- The hollow work spindle of a lathe, with the motor's rotor on it; 4,500 rpm, 400 a year.
- Stations run from the nose face toward the tail.
- Nose: ISO 702-1 A2-6. A 60 draw tube passes through.
- A labyrinth and a spacer, bore 104, fill 59.5 to 80.
- Front bearings: a roller bearing, bore 100 with 1:12 taper, 80 to 117; two ball bearings, bore 100, 121 to 169; nut M100 x 2, 176 to 198.
- Rotor sleeve: 201 to 367, bores 95 and 94.5, shrunk on and taken off by oil pressure.
- A spacer, bore 88.5, fills 375 to 388.
- Rear roller bearing: bore 85 with 1:12 taper, 388 to 422; nut M85 x 2, 431 to 449.
- Encoder wheel and brake disc: bore 78, 451 to 482, on 8 x 5 keys. Behind them a flange with a 78 register and left-hand M76 x 1.5 thread.
- Loads: 5 kN radial at the nose, or 4.5 kN 200 ahead of it; 60 kg of chuck and work, 4 kN axial, 370 N m at the keys.

Everything here must run true to one axis, and the seats must survive bearings and chucks being changed. I forge 20MnCr5, so that the 165 nose flange isn't cut from a full-size bar, then deep drill, turn and case harden it. Nose, journals and shoulders are ground in one holding.

The bore is 67, clear of the draw tube by 3.5. Diameters fall steadily toward the tail, so every ring slides on from there. Bending at the front rollers is about 17 MPa, so the 100 seat is there for stiffness.

The tail is the thin place. Low keys sunk only 2.5 leave 3.0 of wall over the bore, and 370 N m there gives about 16 MPa. Round-bottomed reliefs end each thread, and narrow ones let the wheel reach the shoulders. Twelve M6 holes in the nose flange take balance screws, and two blind holes in the neck offset the weight of the drive button.

The part in FreeCAD (millimetres):

```python
"""Spindle, with z = 0 at the nose face and z toward the tail.

The stations in this program (_X) run from the headstock's front wall, 91 behind the nose face.
"""

from math import radians, sqrt, tan

import FreeCAD as App
import Part
from FreeCAD import Vector

SHRINK = 0.05  # interference of shrink fits, on the diameter
SLIP = 0.04  # play of caps, spacers and sliding fits, on the diameter
SNUG = 0.01  # most play of the registers that line up the bearings and the tail; each is ground to suit its measured bore
EDGE = 1
PITCH = {4: 0.7, 5: 0.8, 6: 1, 8: 1.25, 10: 1.5, 12: 1.75}
NOSE_X, NOSE_D, NOSE_T = -91, 165, 16
TAPER_D, TAPER_L, TAPER_ANGLE = 106.375, 14, 7.125
CHUCK_THREAD, CHUCK_HOLES = 12, (133.4, 12, -105)  # the first place holds the drive button
BUTTON_D = 19.05
BUTTON_SUNK = 5
TRIM_HOLES, TRIM_THREAD = (152, 12, 0), 6  # for balance screws
FACE_HOLES, FACE_THREAD, FACE_THREAD_L = (92, 12, 0), 5, 8
BORE, MOUTH_D, MOUTH_X = 67, 82, (-97, -90)
NOTCHES, NOTCH_X, NOTCH_TILT, NOTCH_D, NOTCH_DEPTH = 12, -83, 35, 5, 4
NECK_D, NECK_END_X, COLLAR_D = 120, -31.5, 104
ROTOR_SHOULDER_D, ROTOR_SEATS, ROTOR_STEP_X = 97, (95, 94.5), 162  # both seats let go after the same travel
OFFSET_HOLES_X, OFFSET_HOLES_SPREAD, OFFSET_HOLE = -64, 12, (12, 14.5)  # two in the neck, against the drive button's weight
TAIL_SHOULDER_D, TAIL_D, TAIL_X, NUT_PITCH = 82, 78, 419, 2  # the shoulder lies wholly under the root of the nut's thread
TAIL_THREAD, TAIL_PITCH = 76, 1.5  # left-hand, so that the chuck cylinder's drag tightens it in forward running
KEY, KEY_X, KEY_SUNK = (25, 8, 5), 376, 2.5  # DIN 6885-3 A, for encoder wheel and brake disc
KEYWAY_R = 0.5  # the keyways' root radius and the keys' chamfer
NECK_R, RELIEF_R, FLINGER = 2, 1, (1.5, 3)  # root radii, and the flinger groove's depth and width
THREAD_RELIEF, GRINDING_RELIEF = {NUT_PITCH: (1.5, 4), TAIL_PITCH: (1.1, 3)}, (0.3, 2.5)  # depth and width
FRONT_ROLLER, THRUST, REAR_ROLLER = (100, 150, 37), (100, 150, 24), (85, 130, 34)
DRIVE_UP = 0.75  # of the inner rings on their tapers: 0.06 tight, which takes out the rollers' 0.045 of clearance
TAPER_SPARE = 1.5  # the tapers run on this far ahead of the rings, and stop as far short of their small ends
FRONT_NUT, REAR_NUT = (100, 130, 22), (85, 110, 18)
FRONT_ROLLER_X = -11
SPACER_L = 4
SHIELD_L = 7
SPACER_X = FRONT_ROLLER_X + FRONT_ROLLER[2]
THRUST_X = SPACER_X + SPACER_L + THRUST[2]  # where the pair's backs meet
SHIELD_X = THRUST_X + THRUST[2]
FRONT_NUT_X = SHIELD_X + SHIELD_L
DRAIN_X = -49
CORE_X = 118
RING_T = 8
ROTOR_X = CORE_X - RING_T
REAR_STOP_X = 284
REAR_ROLLER_X = 297
REAR_NUT_X = 340
REAR_STOP_BORE = 88.5
WHEEL_X = 360
REGISTER_END_X = 401
CYLINDER_RECESS_X = TAIL_X - 4


def section(zero, *corners):
    """Half section of a round piece, from corners given as (diameter, station)."""
    points = [Vector(d / 2, 0, x - zero) for d, x in corners]
    return Part.Face(Part.makePolygon(points + points[:1]))


def relief(d, z, depth, width):
    """Half section of a groove with round corners in the diameter d, centred on z."""
    root, top = d / 2 - depth, d / 2 + 3 * RELIEF_R
    low, high = z - width / 2, z + width / 2
    mid = RELIEF_R * (1 - sqrt(0.5))
    a, b = Vector(top, 0, low), Vector(root + RELIEF_R, 0, low)
    c, e = Vector(root, 0, low + RELIEF_R), Vector(root, 0, high - RELIEF_R)
    f, g = Vector(root + RELIEF_R, 0, high), Vector(top, 0, high)
    return Part.Face(Part.Wire([
        Part.makeLine(a, b),
        Part.Arc(b, Vector(root + mid, 0, low + mid), c).toShape(),
        Part.makeLine(c, e),
        Part.Arc(e, Vector(root + mid, 0, high - mid), f).toShape(),
        Part.makeLine(f, g),
        Part.makeLine(g, a)]))


def turned(face):
    """The round piece with this half section."""
    return face.revolve(Vector(0, 0, 0), Vector(0, 0, 1), 360)


def plain(d, depth):
    """A flat-ended hole below z = 0."""
    return Part.makeCylinder(d / 2, depth, Vector(0, 0, 0), Vector(0, 0, -1))


def drilled(d, depth):
    """A blind hole below z = 0, with the drill's point."""
    # starts a little above z = 0, to clear round faces
    return turned(section(0, (0, EDGE), (d, EDGE), (d, -depth), (0, -depth - 0.3 * d)))


def tapped(d, depth):
    """A blind thread below z = 0; the core hole runs three pitches further."""
    pitch = PITCH[d]
    core, end = round(d - pitch, 1), depth + 3 * pitch
    return turned(section(0, (0, 0), (d, 0), (d, -depth), (core, -depth), (core, -end), (0, -end - 0.3 * core)))


def keyway():
    """A keyway's space above z = 0, along x, with its root radius."""
    length, width, height = KEY
    r, x = width / 2, (length - width) / 2
    outline = Part.Wire([
        Part.makeLine(Vector(-x, -r, 0), Vector(x, -r, 0)),
        Part.Arc(Vector(x, -r, 0), Vector(x + r, 0, 0), Vector(x, r, 0)).toShape(),
        Part.makeLine(Vector(x, r, 0), Vector(-x, r, 0)),
        Part.Arc(Vector(-x, r, 0), Vector(-x - r, 0, 0), Vector(-x, -r, 0)).toShape()])
    slot = Part.Face(outline).extrude(Vector(0, 0, height))
    return slot.makeFillet(KEYWAY_R, [edge for edge in slot.Edges if edge.CenterOfMass.z < 0.01])


def turn(axis, angle):
    """A rotation about an axis through the origin."""
    return App.Placement(Vector(0, 0, 0), App.Rotation(axis, angle))


def forward(pattern, z):
    """Places on a face that looks toward the nose."""
    circle, count, first = pattern
    flipped = App.Placement(Vector(circle / 2, 0, z), App.Rotation(Vector(1, 0, 0), 180))
    return [turn(Vector(0, 0, 1), first + 360 * k / count) * flipped for k in range(count)]


def radial(angle, radius, z):
    """A place on a round face, looking outward."""
    return turn(Vector(0, 0, 1), angle) * App.Placement(Vector(radius, 0, z), App.Rotation(Vector(0, 1, 0), 90))


def copies(shape, places):
    """The shape at each of the places."""
    return [shape.transformed(place.toMatrix()) for place in places]


def big_end(bearing):
    """Large diameter of a bearing's 1:12 bore."""
    return bearing[0] + bearing[2] / 12


def taper_seat(bearing, x):
    """Corners of the seat under an inner ring that is driven up to station x, and of the step down behind it."""
    bore, _, width = bearing
    swell, end = (DRIVE_UP + TAPER_SPARE) / 12, x + width - TAPER_SPARE
    return (big_end(bearing) + swell, x - TAPER_SPARE), (bore + swell, end), (bore, end + EDGE / 2)


TAPER_TIP_D, TAPER_END_D = (TAPER_D - 2 * length * tan(radians(TAPER_ANGLE)) for length in (TAPER_L, TAPER_L - EDGE))  # at the face, and behind its chamfer
FRONT_THREAD_END_X, REAR_THREAD_END_X, TAIL_END_X = FRONT_NUT_X + FRONT_NUT[2], REAR_NUT_X + REAR_NUT[2], CYLINDER_RECESS_X - 1.5
SPINDLE_THREADS = ((FRONT_NUT[0], NUT_PITCH, FRONT_NUT_X - 1),
                   (REAR_NUT[0], NUT_PITCH, REAR_NUT_X - 1),
                   (TAIL_THREAD, TAIL_PITCH, REGISTER_END_X - 0.5))
SPINDLE_SHOULDERS = ((COLLAR_D - SLIP, NECK_D, NECK_END_X), (ROTOR_SEATS[0] + SHRINK, ROTOR_SHOULDER_D, ROTOR_X),
                     (REAR_STOP_BORE - SLIP, ROTOR_SEATS[1] - EDGE, REAR_STOP_X), (TAIL_D - SNUG, TAIL_SHOULDER_D, WHEEL_X))
FRONT_CONE = ((COLLAR_D - SLIP, FRONT_ROLLER_X - 2.5), *taper_seat(FRONT_ROLLER, FRONT_ROLLER_X))
ROTOR_STEPS = ((ROTOR_SEATS[0] + SHRINK, ROTOR_STEP_X), (ROTOR_SEATS[1] + SHRINK, ROTOR_STEP_X + EDGE), (ROTOR_SEATS[1] + SHRINK, REAR_STOP_X - EDGE))
REAR_CONE = ((REAR_STOP_BORE - SLIP, REAR_ROLLER_X - 2.5), *taper_seat(REAR_ROLLER, REAR_ROLLER_X))
HUB_SEAT_END_X = REGISTER_END_X - 3
NOTCH_PLACES = [radial(360 * k / NOTCHES, BORE / 2, NOTCH_X - NOSE_X) * turn(Vector(0, 1, 0), 180 - NOTCH_TILT) for k in range(NOTCHES)]
OFFSET_PLACES = [radial(CHUCK_HOLES[2] + side * OFFSET_HOLES_SPREAD, NECK_D / 2, OFFSET_HOLES_X - NOSE_X) for side in (-1, 1)]
KEY_ANGLES = (0, 180)


def spindle_body():
    """The turned form of the spindle, without grooves and holes."""
    tip, back = NOSE_X - TAPER_L, NOSE_X + NOSE_T
    collar, rotor, rear, hub = ([(top, x), (seat, x)] for seat, top, x in SPINDLE_SHOULDERS)
    body = turned(section(
        NOSE_X, (MOUTH_D + EDGE, tip), (TAPER_TIP_D - 2 * EDGE, tip), (TAPER_END_D, tip + EDGE),
        (TAPER_D, NOSE_X), (NOSE_D - EDGE, NOSE_X), (NOSE_D, NOSE_X + EDGE / 2), (NOSE_D, back - EDGE / 2), (NOSE_D - EDGE, back),
        (NECK_D, back), *collar, *FRONT_CONE, (FRONT_NUT[0], FRONT_THREAD_END_X), (ROTOR_SHOULDER_D, FRONT_THREAD_END_X + 1.5),
        *rotor, *ROTOR_STEPS, *rear, *REAR_CONE, (REAR_NUT[0], REAR_THREAD_END_X), (TAIL_SHOULDER_D, REAR_THREAD_END_X + 1.5), *hub,
        (TAIL_D - SNUG, HUB_SEAT_END_X), (TAIL_THREAD, HUB_SEAT_END_X + EDGE), (TAIL_THREAD, TAIL_END_X - EDGE), (TAIL_THREAD - 2 * EDGE, TAIL_END_X),
        (BORE + 2 * EDGE, TAIL_END_X), (BORE, TAIL_END_X - 1.7), (BORE, MOUTH_X[1]), (MOUTH_D, MOUTH_X[0]), (MOUTH_D, tip + EDGE / 2)))
    roots = [edge for edge in body.Edges if isinstance(edge.Curve, Part.Circle)
             and abs(edge.Curve.Center.z - NOSE_T) < 0.1 and abs(edge.Curve.Radius - NECK_D / 2) < 0.1]
    return body.makeFillet(NECK_R, roots)


zero = NOSE_X
spindle = spindle_body()
spindle = spindle.cut(turned(relief(NECK_D, DRAIN_X - zero, *FLINGER)))
for d, pitch, x in SPINDLE_THREADS:
    spindle = spindle.cut(turned(relief(d, x - zero, *THREAD_RELIEF[pitch])))
for d, _, x in SPINDLE_SHOULDERS:
    spindle = spindle.cut(turned(relief(d, x + GRINDING_RELIEF[1] / 2 - zero, *GRINDING_RELIEF)))
button, *chuck_holes = forward(CHUCK_HOLES, 0)
spindle = spindle.cut(copies(plain(CHUCK_THREAD, NOSE_T), chuck_holes))
spindle = spindle.cut(copies(plain(BUTTON_D, BUTTON_SUNK), [button]))
spindle = spindle.cut(copies(plain(TRIM_THREAD, NOSE_T), [button, *forward(TRIM_HOLES, 0)]))
spindle = spindle.cut(copies(tapped(FACE_THREAD, FACE_THREAD_L), forward(FACE_HOLES, -TAPER_L)))
notch = drilled(NOTCH_D, 2 * NOTCH_DEPTH).translated(Vector(0, 0, NOTCH_DEPTH))
spindle = spindle.cut(copies(notch, NOTCH_PLACES))  # detent notches, drilled at a slant through the mouth
spindle = spindle.cut(copies(drilled(*OFFSET_HOLE), OFFSET_PLACES))
spindle = spindle.cut(copies(keyway(), [radial(angle, TAIL_D / 2 - KEY_SUNK, KEY_X - zero) for angle in KEY_ANGLES]))

result = spindle.removeSplitter()
Part.show(result)
```
